- What it does: closes the top of a turret that turns in the middle of a vial tray, and leaves a path for the arm that slides across it.
- Heights are from the underside of the turret's plate, on its axis; X runs along the arm.
- Turret rim: radius 64.3 mm, top at 8 mm. Cover and rim should look like one body.
- Fixing points: two pillars with tops at 17 mm, at (46, −14) and (−46, 14), cored for 2.9 mm thread-forming screws with 5.5 mm heads.
- Arm: 38 mm wide, underside at 25 mm, with two screw heads down to 24.6 mm; slides the whole way across.
- Two bearing towers rise through the cover to 43 mm, within X ±36.3 and Y ±15.7.
- Between them, on the axis, stands a spindle that does not turn: 30 mm across, top at 23.5 mm, with the arm's pinion rising out of it to 42 mm. Its circlip has its top at 20.5 mm and reaches 19.3 mm from the axis.
- A flat cable is plugged in from above with the cover on: keep X −45 to −30, Y ±8 open.
- Two name plates, 113 × 8.3 × 0.4 mm, are glued on, one each side of the arm.
- Wiped with 70% ethanol; drips should run outwards. 3,000 a year.

This is a visible shell with little load, so I mould it in PC-ABS with an even 2.2 mm wall.

The arm decides the middle: a channel 40 mm wide with its floor at 23 mm leaves 1 mm at each side of the arm, 2 mm under it and 1.6 mm under its screw heads. The floor has a 74 × 33 mm opening for the towers and the spindle, and a narrower one, 16.6 mm wide, running back to X −47 for the cable's plug. Beside the opening the floor's underside, at 20.8 mm, turns only 0.3 mm above the spindle's circlip, so the floor must not grow thicker there, and the gap needs checking on the first mouldings.

Screw heads must not touch the arm. They sit in 3.5 mm deep counterbores in the channel's floor, over bosses that reach down to the pillars at 17 mm. The pillars alone set the height, so the skirt ends at 8.8 mm and leaves an even 0.8 mm seam above the rim instead of a second seat.

Beside the channel the top falls outwards at 7.5°, so drips run away from the arm. Each slope has a recess 0.4 mm deep that takes a name plate flush. The skirt's 4° taper lets it leave the mould easily.

CAD program (CadQuery, mm):

```python
"""Turret cover."""

from math import cos, radians, sin, tan
import cadquery as cq

DRAFT = 0.6
CLEAR = 3.4
TURRET_R = 64.5
SEAM_H = 8
CHANNEL_H = 23
CHANNEL_W = 40
STOP_X = 36
CAP_SCREWS = [(46, -14), (-46, 14)]
SHELL_WALL = 2.2

NAME_PLATE_T = 0.4
FLANK_ANGLE = radians(7.5)
# the sloping top beside the arm
FLANK = cq.Plane(
    origin=(0, CHANNEL_W / 2, 31.3),
    xDir=(1, 0, 0),
    normal=(0, sin(FLANK_ANGLE), cos(FLANK_ANGLE)),
)


def level(z):
    return cq.Workplane("XY", origin=(0, 0, z))


def cap_body(inset):
    z0, z1 = SEAM_H + 0.8, 33
    root = TURRET_R - 1.7 - inset + (z1 - z0) * tan(radians(4))
    ridge = 31.3 + CHANNEL_W / 2 * tan(FLANK_ANGLE) - inset / cos(FLANK_ANGLE)
    eaves = ridge - 80 * tan(FLANK_ANGLE)
    roof = (
        cq.Workplane("YZ")
        .polyline([(-80, 0), (80, 0), (80, eaves), (0, ridge), (-80, eaves)])
        .close()
        .extrude(80, both=True)
    )
    channel = (
        level(z1)
        .rect(160, CHANNEL_W + 2 * (inset + 0.2))
        .extrude(-(z1 - CHANNEL_H + inset), taper=1)
    )
    body = level(z0).circle(root).extrude(z1 - z0, taper=4).intersect(roof).cut(channel)
    # the two curved rims are the longest edges after the bottom circle
    rims = body.edges().sort(lambda e: e.Length())[-3:-1]
    return rims.fillet(1.5 - inset / 3)


def name_plate(grow):
    disc = (
        cq.Workplane(FLANK)
        .center(0, -CHANNEL_W / 2)
        .circle(60.5 + grow)
        .extrude(-NAME_PLATE_T, taper=15)
    )
    band = (
        cq.Workplane(FLANK)
        .center(0, (1.5 + 9.8) / 2)
        .rect(140 + 2 * grow, 9.8 - 1.5 + 2 * grow)
        .extrude(-NAME_PLATE_T, taper=15)
    )
    return disc.intersect(band)


cover = cap_body(0).cut(cap_body(SHELL_WALL))

recess = name_plate(0.5)
cover = cover.cut(recess).cut(recess.rotate((0, 0, 0), (0, 0, 1), 180))

stop_window = (
    level(CHANNEL_H - 3).rect(2 * (STOP_X + 1), 33).extrude(3).edges("|Z").fillet(1)
)
# access to the flat cable's socket
socket_window = (
    level(CHANNEL_H - 3).center(-23.5, 0).rect(47, 16.6).extrude(3).edges("|Z").fillet(1)
)
cover = cover.cut(stop_window).cut(socket_window)

bosses = (
    level(CHANNEL_H - 6).pushPoints(CAP_SCREWS).circle(10.4 / 2).extrude(5, taper=-DRAFT)
)
head_recesses = (
    level(CHANNEL_H - 3.5).pushPoints(CAP_SCREWS).circle(6.6 / 2).extrude(3.5, taper=-DRAFT)
)
screw_holes = level(CHANNEL_H - 6).pushPoints(CAP_SCREWS).circle(CLEAR / 2).extrude(6)
cover = cover.union(bosses).cut(head_recesses).cut(screw_holes)

result = cover
```
